This housing holds the output bearing of a powered ankle and closes its gear. Distances s run outwards along the ankle axis from the joint's middle; angles rise from the toe direction.

- Bearing: 47 outside, s = 16 to 23; 3.6 kN at each toe-off. A cheek turns past at s = 24.
- Gear cup inside: 43.2 across.
- Motor housing: meets at s = 10.2, with a 60 mm bore for centring, free to s = 8.5. Three M3 screws at radius 34.2, at 25°, 155° and 188°, pull up to 630 N each. A 3 mm dowel stands 24 behind and 23.5 above the axis.
- Ten M3 heads, 5.7 wide and 1.65 high, stand on s = 8.5 at radius 27, every 30° from -62.5°.
- Pyramid plate: rests 27 above the axis; M4 at 24 fore and aft, s = 19. From s = 12.3 inwards it is hollowed, to 31.5 above the axis.
- A 3 mm zeroing pin points forward, s = 14.7, 29.2 below, tip at 13.
- Blade bolt, in the foot: its 6 mm tip, s = 15.5, swings past below, 32.1 from the axis; at full toe up its front edge is 2.7 behind the axis.

Light rain; 100 a year.

Bearing and gear must share one axis, so I mill the housing from 7075 and hold two diameters closely: the bearing seat, 0.02 mm tight, and a 59.994 mm spigot for the motor housing's bore. The spigot is 1.6 long and stops 0.1 short of the gear ring.

The barrel is 51 across, which leaves 2 mm of wall round the bearing. Behind the bearing the bore steps in to 44.8: a shoulder for the outer ring, and 0.8 mm of room round the gear cup. The barrel ends at s = 23.5, half a millimetre from the turning cheek.

Ten slots through the spigot clear the screw heads. The three tie ears are 3.4 thick and run straight into the barrel, since each step pulls on them. They are still the most heavily stressed place. The platform on top takes M4 threads 9.5 deep, and a small lug below holds the zeroing pin.

The model, in FreeCAD:

```python
"""Gear housing. The origin is the joint's middle, on the ankle axis; x runs to the toe, z up, and y = -s."""

import math
import FreeCAD as App
import Part
from FreeCAD import Vector

TILT = 17.5  # slope of the blade seat, where the foot's blade is bolted on
PITCH = {1.6: 0.35, 2: 0.4, 2.5: 0.45, 3: 0.5, 4: 0.7, 5: 0.8, 6: 1, 8: 1.25}
CLEAR = {1.6: 1.8, 2: 2.4, 2.5: 2.9, 3: 3.4, 4: 4.5, 5: 5.5, 6: 6.6}
LEAD = 0.3  # lead-in chamfer
BLEND = 2.6  # inside corners of milled pieces
SEAT_GRIP = 0.02
PIN_GRIP = 0.015
PILOT_PLAY = 0.006
PIN_PLAY = 0.02
OUTPUT_BEARING = (35, 47, 7, 38.6)  # bore, outside, width, inner ring
GEAR_END = -23.5
OUTPUT_BEARING_Y = -23
RING_Y = -12
SPLIT_Y = -10.2
SPLINE_Y = -8.5
GEAR_BARREL_R = 25.5
RING_R = 32
RING_TOP = 31.2
CUP_ROOM_R = 22.4
PLATFORM, PLATFORM_HALF, PLATFORM_LOW = 27, 27.6, 14
TIE_R, TIE_ANGLES, TIE_EAR_R = 34.2, (25, 155, 188), 3.2  # the lowest ear swings clear of the foot's stops
TIE_Y = -13.6  # each step bends the gear housing's ears, so they are as thick as the cover round the ankle leaves room for
RING_GROOVE_R, RING_GROOVE_FROM, RING_GROOVE_TO, RING_GROOVE_W, RING_GROOVE_DEPTH = 29.8, -67, -42, 1.5, 0.4  # the groove in the ring's face
HEAD_POCKET_D = 6.6
DOWEL_D = 3
DOWEL_DEPTH = 4.5
SPLIT_DOWEL_X = -24
SPLIT_DOWEL_Z = 23.5
PLATE_TAP = 9.5
INDEX_Y = -14.7
INDEX_Z = -29.2
INDEX_D = 3
INDEX_LEN = 14
INDEX_LUG_H = 7
INDEX_LUG_FRONT = 3.5
INDEX_LUG_BACK = -1.5  # at full toe up the lug ends ahead of the blade bolt's tip
SPLINE_D = 60
SPLINE_PCD = 54
SPLINE_HOLES = 12
PLATE_BOLT_X = 24
PLATE_BOLT_Y = 19
DOWN = -90 - TILT  # the way from the ankle axis to the blade seat, as an angle about the axis
SPLINE_ANGLES = [DOWN + 360 / SPLINE_HOLES * (k + 0.5) for k in range(SPLINE_HOLES)]
SPLINE_SCREW_ANGLES = SPLINE_ANGLES[1:-1]  # two of the gear ring's twelve holes stay empty
ALONG_Y = Vector(0, 1, 0)


def about_y(r, angle, y):
    return Vector(r * math.cos(math.radians(angle)), y, r * math.sin(math.radians(angle)))


def bore(d, depth, point, way):
    """Cylinder from the point into the part, along way."""
    return Part.makeCylinder(d / 2, depth, point, way)


def tapped(d, depth, point, way):
    """Blind thread, drilled two pitches deeper."""
    return [bore(d, depth, point, way), bore(d - PITCH[d], depth + 2 * PITCH[d], point, way)]


def lead_in(d, point, way, size=LEAD):
    return Part.makeCone(d / 2 + size, d / 2, size, point, way)


def dowel_hole(play, point, way):
    """Blind, and 1 deeper than the motor housing's dowel stands out."""
    return [bore(DOWEL_D + play, DOWEL_DEPTH, point, way), lead_in(DOWEL_D + play, point, way)]


def profile(*curves):
    return Part.Face(Part.Wire([c.toShape() for c in curves]))


def slot(start, end, d):
    """Round-ended slot in side view, between the centres of its ends."""
    along = (end - start).normalize() * (d / 2)
    across = Vector(-along.z, 0, along.x)
    return profile(
        Part.LineSegment(start + across, end + across),
        Part.Arc(end + across, end + along, end - across),
        Part.LineSegment(end - across, start - across),
        Part.Arc(start - across, start - along, start + across),
    )


def blended(face):
    """The outline with a cutter's radius in each inside corner."""
    wider = face.OuterWire.makeOffset2D(BLEND).Wires[0]
    return Part.Face(wider.makeOffset2D(-BLEND).Wires[0])


SPLIT_DOWEL = Vector(SPLIT_DOWEL_X, SPLIT_Y, SPLIT_DOWEL_Z)


def housing_outline(barrel, ring=0, lug=False, ties=False):
    """Side view of a housing, at y = 0: the barrel under its platform, with what stands out of it at that place."""
    corner = math.degrees(math.atan2(PLATFORM_LOW, PLATFORM_HALF) - math.acos(barrel / math.hypot(PLATFORM_LOW, PLATFORM_HALF)))
    side = [about_y(barrel, corner, 0), Vector(PLATFORM_HALF, 0, PLATFORM_LOW), Vector(PLATFORM_HALF, 0, PLATFORM)]
    points = side + [Vector(-p.x, 0, p.z) for p in side[::-1]]
    under = Part.Arc(points[-1], Vector(0, 0, -barrel), points[0]).toShape()
    faces = [Part.Face(Part.Wire(Part.makePolygon(points).Edges + [under]))]
    if ring:
        half = math.sqrt(ring**2 - RING_TOP**2)
        left, right = Vector(-half, 0, RING_TOP), Vector(half, 0, RING_TOP)
        faces.append(profile(Part.Arc(left, Vector(0, 0, -ring), right), Part.LineSegment(right, left)))
    if ties:  # bosses take the tie screws' pull straight to the barrel
        for angle in TIE_ANGLES:
            faces.append(slot(about_y(barrel - TIE_EAR_R, angle, 0), about_y(TIE_R, angle, 0), 2 * TIE_EAR_R))
    if lug:
        low, high = INDEX_Z + 1 - INDEX_LUG_H / 2, INDEX_Z + 1 + INDEX_LUG_H / 2
        faces.append(Part.Face(Part.makePolygon([
            Vector(INDEX_LUG_BACK, 0, low), Vector(INDEX_LUG_FRONT, 0, low),
            Vector(INDEX_LUG_FRONT, 0, high), Vector(INDEX_LUG_BACK, 0, high), Vector(INDEX_LUG_BACK, 0, low),
        ])))
    # join the faces as slabs 1 thick, and take the slab's face at y = 0
    slab = faces[0].extrude(ALONG_Y)
    for face in faces[1:]:
        slab = slab.fuse(face.extrude(ALONG_Y))
    slab = slab.removeSplitter()
    return blended(min(slab.Faces, key=lambda f: f.CenterOfMass.y))


def layer(outline, y0, y1):
    return outline.translated(Vector(0, y0, 0)).extrude(Vector(0, y1 - y0, 0))


seat, back = (OUTPUT_BEARING[1] - SEAT_GRIP) / 2, OUTPUT_BEARING_Y + OUTPUT_BEARING[2]
housing = layer(housing_outline(GEAR_BARREL_R), GEAR_END, RING_Y)
for piece in (
    layer(housing_outline(GEAR_BARREL_R, lug=True), 2 * INDEX_Y - RING_Y, RING_Y),
    layer(housing_outline(GEAR_BARREL_R, ties=True), TIE_Y, RING_Y),
    layer(housing_outline(GEAR_BARREL_R, RING_R, ties=True), RING_Y, SPLIT_Y),
    Part.makeCylinder((SPLINE_D - PILOT_PLAY) / 2, SPLINE_Y - 0.1 - SPLIT_Y, Vector(0, SPLIT_Y, 0), ALONG_Y),
):
    housing = housing.fuse(piece).removeSplitter()

# bearing seat and room for the cup
end = Vector(0, GEAR_END, 0)
cuts = [
    lead_in(2 * seat, end, ALONG_Y),
    bore(2 * seat, back - GEAR_END, end, ALONG_Y),
    bore(2 * CUP_ROOM_R, SPLINE_Y - GEAR_END, end, ALONG_Y),
]

# room for the circular spline's screws
for angle in SPLINE_SCREW_ANGLES:
    pocket = slot(about_y(SPLINE_PCD / 2, angle, 0), about_y(RING_R, angle, 0), HEAD_POCKET_D)
    cuts.append(layer(pocket, SPLIT_Y, SPLINE_Y))

# groove in the ring's face
inner, outer = RING_GROOVE_R - RING_GROOVE_W / 2, RING_GROOVE_R + RING_GROOVE_W / 2
middle = (RING_GROOVE_FROM + RING_GROOVE_TO) / 2
first_tip = about_y(RING_GROOVE_R, RING_GROOVE_FROM, 0) + about_y(RING_GROOVE_W / 2, RING_GROOVE_FROM - 90, 0)
last_tip = about_y(RING_GROOVE_R, RING_GROOVE_TO, 0) + about_y(RING_GROOVE_W / 2, RING_GROOVE_TO + 90, 0)
groove = profile(
    Part.Arc(about_y(outer, RING_GROOVE_FROM, 0), about_y(outer, middle, 0), about_y(outer, RING_GROOVE_TO, 0)),
    Part.Arc(about_y(outer, RING_GROOVE_TO, 0), last_tip, about_y(inner, RING_GROOVE_TO, 0)),
    Part.Arc(about_y(inner, RING_GROOVE_TO, 0), about_y(inner, middle, 0), about_y(inner, RING_GROOVE_FROM, 0)),
    Part.Arc(about_y(inner, RING_GROOVE_FROM, 0), first_tip, about_y(outer, RING_GROOVE_FROM, 0)),
)
cuts.append(layer(groove, RING_Y, RING_Y + RING_GROOVE_DEPTH))

# screw, pin and dowel holes
for angle in TIE_ANGLES:
    cuts.append(bore(CLEAR[3], SPLIT_Y - TIE_Y, about_y(TIE_R, angle, TIE_Y), ALONG_Y))
for x in (-PLATE_BOLT_X, PLATE_BOLT_X):
    cuts += tapped(4, PLATE_TAP, Vector(x, -PLATE_BOLT_Y, PLATFORM), Vector(0, 0, -1))
index = Vector(INDEX_LUG_FRONT, INDEX_Y, INDEX_Z)
cuts.append(bore(INDEX_D - PIN_GRIP, INDEX_LEN, index, Vector(-1, 0, 0)))
cuts.append(lead_in(INDEX_D - PIN_GRIP, index, Vector(-1, 0, 0)))
cuts += dowel_hole(PIN_PLAY, SPLIT_DOWEL, Vector(0, -1, 0))

for tool in cuts:
    housing = housing.cut(tool)

result = housing.removeSplitter()
Part.show(result)
```
